Rain must stay out of a sheet-metal cabinet that hangs outdoors and holds mains equipment. Please design the seal between the box and its front.

The box's rim is the bare edge of 1.5 mm walls, 327 mm wide and 623 high outside. The front is in two pieces, an upper door and a lower terminal cover, with a 1 mm slot between them 113 mm above the bottom edge. Behind the slot runs a flat bar, 25.4 mm high, centred on it and flush with the rim. Once screwed on, both pieces lie 2.9 mm in front of the rim. Their side bends have a 2 mm inner radius.

Electricians need to reach in through both openings, and either piece may be off while the other stays shut. One per dock, 2,000 a year.

Sheet edges are never quite level, so I want a soft foam that follows them, with closed cells, so that it doesn't soak rain through. At 4 mm thick it is squeezed to 2.9 mm, by 28%.

Each front piece has its own frame, with no joints at the corners for water to find. The door's is 326 x 510 mm and the cover's 326 x 113 mm, 0.5 mm short of the walls' outer faces at each side, with a border 10 mm wide. They meet in the middle of the slot, on the flat bar, so each front piece presses on nearly 10 mm of foam beside the slot. Water that gets in between them meets the bar, and still has that foam to pass.

The two windows are 306 x 490 and 306 x 93 mm. The shape is flat with one thickness, so a steel-rule die cuts both frames from sheet in one stroke, with one rule that slits the crossbar along the slot. Two nicks in that rule leave 1 mm bridges of foam, so the frames come as one piece, and the fitter tears them apart before gluing.

Each frame is glued all round to the back of its own front piece, so it comes off with that piece, leaves the opening free and goes back to the same place. A single frame glued to the bar wouldn't stay put once the door is off: only the outer 1 mm of its border would stand on the side walls' edges, and its 500 mm legs are too limp to stand alone, so they would flop off the rim and the door could go back on over a gap.

The part in FreeCAD (millimetres):

```python
"""Cabinet seal: two frames, cut as one piece, then torn apart and glued to the backs of door and cover.
They lie on the walls' rim, and meet behind the seam.

Drawn unsqueezed, from the middle of the cabinet's back: x across, y up, z toward the front.
"""

import FreeCAD as App
import Part
from FreeCAD import Vector

SHEET = 1.52
CABINET_TOP = 2190
CABINET_BOTTOM = 1567
CABINET_W = 330
CABINET_D = 95
CABINET_H = CABINET_TOP - CABINET_BOTTOM
CABINET_SEAM = 113 - CABINET_H / 2
CABINET_SEAL = (4, 2.9)
CABINET_RIM = CABINET_D - SHEET - CABINET_SEAL[1]
SLIT = 0.1  # the die's rule takes no foam away; this only shows its cut in the drawing
NICK, NICK_PITCH = 1, 110  # bridges that hold the two frames together until they are fitted


def pad(width, height, radius=0, x=0, y=0):
    """A plate as thick as the seal, lying on the rim, centred on (x, y)."""
    corner = Vector(x - width / 2, y - height / 2, CABINET_RIM)
    plate = Part.makeBox(width, height, CABINET_SEAL[0], corner)
    if radius:
        plate = plate.makeFillet(radius, [e for e in plate.Edges if e.BoundBox.ZLength > CABINET_SEAL[0] / 2])
    return plate


width, top = CABINET_W - 2 * SHEET - 1, CABINET_H / 2
windows = [pad(width - 20, high - low, 4, 0, (high + low) / 2) for low, high in ((10 - top, CABINET_SEAM - 10), (CABINET_SEAM + 10, top - 10))]
seal = pad(width, CABINET_H, 2).cut(windows)
slits = [pad(NICK_PITCH - NICK, SLIT, 0, k * NICK_PITCH, CABINET_SEAM) for k in (-1, 0, 1)]
seal = seal.cut(slits)  # a frame for each front piece

result = seal.removeSplitter()
Part.show(result)
```
